Four lamps in a row are held at their upper ends by plastic holders, and one part per row ties these holders down. Positions are polar, from the tower's axis.

- Holders: at radius 220, at ±10.5° and ±31.5°. Each has a spigot 13 mm in diameter and 3 mm high on top, and an M3 thread 10.5 mm to its side, along the row.
- Posts: two, with M6 threads, at radius 216.3 and ±21°. Their tops are level with the holders' shoulders.
- A lead 5.5 mm thick rises from each spigot. It carries a connector, 30 × 12 mm, which must stay on when this part comes off for service.
- Each lamp's spring pushes up with 11 N.
- Sensors begin at radius 250.
- Warm, dry air under a lid.
- 400 a year.

The connectors can't pass through a hole that fits the spigot, so the leads have to enter from the side. Each 13.3 mm spigot hole therefore has a 7 mm slot that opens toward the tower's axis. The lead slips in, but the 13 mm spigot can't slip out.

The rest is a flat arc, 34 mm wide on the holders' radius, which stays inside radius 237. It is laser cut from 3.04 mm 5052, about as thick as the spigots are high, and needs no further machining. Plain holes take one M3 screw for each holder and the two M6 screws.

The outer lamps push up 40 mm beyond the posts. At the 6.6 mm post hole, 27.4 mm of width remains, which gives 11 × 40 / 42 = 10 MPa.

CAD program (OpenSCAD, mm):

```openscad
// Socket plate.

$fn = 96;

LAMP_R = 220;  // pitch circle of the lamps
LAMP_STEP = 21;  // degrees between the lamps of one bank
IN_BANK = [for (k = [0:3]) LAMP_STEP * (k - 1.5)];
CLEAR_3 = 3.4;  // clearance holes
CLEAR_6 = 6.6;
STANDOFF_R = LAMP_R * cos(LAMP_STEP / 2);
STANDOFF_ANGLES = [-LAMP_STEP, LAMP_STEP];
BRIDGE_T = 3.04;
SOCKET_PLATE_W = 34;
SOCKET_PLATE_HOLE = 13.3;
SOCKET_PLATE_SLOT = 7;
HOLDER_SCREW_AT = 10.5;
ARC_STEPS = 126;  // segments along each long edge

// The point at radius r on the ray at this angle.
function polar(r, angle) = [r * cos(angle), r * sin(angle)];

// Points along an arc about the origin, both ends included.
function arc(r, from, to) =
    [for (i = [0:ARC_STEPS]) polar(r, from + (to - from) * i / ARC_STEPS)];

// Points of a half circle about a point of the pitch circle, without its ends.
function round_end(r, angle, from) =
    [for (i = [1:$fn / 2 - 1]) polar(LAMP_R, angle) + polar(r, from + i * 360 / $fn)];

// A frame on the ray at this angle, with x pointing outward.
module station(angle, r = 0) {
    rotate(angle) translate([r, 0]) children();
}

// A slot of width w that follows the pitch circle, with round ends.
module slot_arc(from, to, w) {
    polygon(concat(
        arc(LAMP_R + w / 2, from, to),
        round_end(w / 2, to, to),
        arc(LAMP_R - w / 2, to, from),
        round_end(w / 2, from, from + 180)
    ));
}

module socket_cutout() {
    circle(d = SOCKET_PLATE_HOLE);
    // the lead goes in sideways
    translate([-SOCKET_PLATE_W, -SOCKET_PLATE_SLOT / 2])
        square([SOCKET_PLATE_W, SOCKET_PLATE_SLOT]);
    translate([0, HOLDER_SCREW_AT]) circle(d = CLEAR_3);
}

linear_extrude(height = BRIDGE_T)
    difference() {
        slot_arc(IN_BANK[0], IN_BANK[3], SOCKET_PLATE_W);
        for (a = IN_BANK)
            station(a, LAMP_R) socket_cutout();
        for (a = STANDOFF_ANGLES)
            translate(polar(STANDOFF_R, a)) circle(d = CLEAR_6);
    }
```
